- Lets a belt-drive motor move sideways on its mounting plate, to tension the belt.
- Datum: the motor's nominal axis, on the floor of a pocket in the plate's underside; outward is away from the other pulley.
- Pocket: 112 mm wide, 116 mm long in the direction of travel, 11 mm deep, corner radius 8 mm. Its centre is 1 mm inward.
- Travel: 3 mm inward to 1 mm outward.
- Four M8 motor screws on a 130 mm circle, at 45°, come through slots in the 4 mm floor and reach 8 mm beyond it.
- An M6 jack screw pulls outward along the centre line, 5 mm from the floor.
- A 71 mm pulley passes through the middle.
- Belt pull: about 800 N.
- Dry, closed case; 1,200 a year.

The slide is a strong nut for five screws, and it must fit a shallow pocket. I cut it from 10 mm S355 plate, which leaves 1 mm of the pocket's depth free and gives the four M8 screws 8 mm of thread in steel.

It is 111 mm square. That leaves 1 mm across and 5 mm along, enough for the 4 mm of travel. The corners are rounded to 9 mm so they clear the pocket's 8 mm radius.

A 76 mm hole passes the pulley with 2.5 mm all round. It leaves 17.5 mm of metal at the middle of each side. The M6 jack thread goes through one of these, at mid-thickness, exactly on the screw's line.

The laser cuts the outline and the large hole; the threads are made in a jig. Once the motor screws are tight, friction carries the 800 N.

The part in FreeCAD (millimetres):

```python
"""Motor slide. The origin is on the motor's axis, in the face away from the pocket's floor; the face at z = 10 lies against that floor, and +Y points outward."""

import math
import FreeCAD as App
import Part
from FreeCAD import Vector


def polar(r, angle):
    return r * math.cos(math.radians(angle)), r * math.sin(math.radians(angle))


def circle_of(d, count, start=None):
    """A bolt circle; it straddles the axes unless a start angle is given."""
    start = 180 / count if start is None else start
    return [polar(d / 2, start + k * 360 / count) for k in range(count)]


WRIST_MOTOR_CIRCLE = 130
WRIST_MOTOR_SCREW = 8

PULLEY_RIM_D = 71
SLIDE_SIDE = 111
SLIDE_T = 10
SLIDE_BORE = PULLEY_RIM_D + 5

plate = Part.makeBox(SLIDE_SIDE, SLIDE_SIDE, SLIDE_T, Vector(-SLIDE_SIDE / 2, -SLIDE_SIDE / 2, 0))
corners = [e for e in plate.Edges if abs(e.CenterOfMass.z - SLIDE_T / 2) < 1e-6]
plate = plate.makeFillet(9, corners)

holes = [Part.makeCylinder(SLIDE_BORE / 2, SLIDE_T + 2, Vector(0, 0, -1))]
for x, y in circle_of(WRIST_MOTOR_CIRCLE, 4):
    holes.append(Part.makeCylinder(WRIST_MOTOR_SCREW / 2, SLIDE_T + 2, Vector(x, y, -1)))

# M6 from the outer edge into the bore
depth = (SLIDE_SIDE - SLIDE_BORE) / 2
holes.append(Part.makeCylinder(6 / 2, depth + 2, Vector(0, SLIDE_SIDE / 2 + 1, SLIDE_T / 2), Vector(0, -1, 0)))

result = plate.cut(holes)
Part.show(result)
```
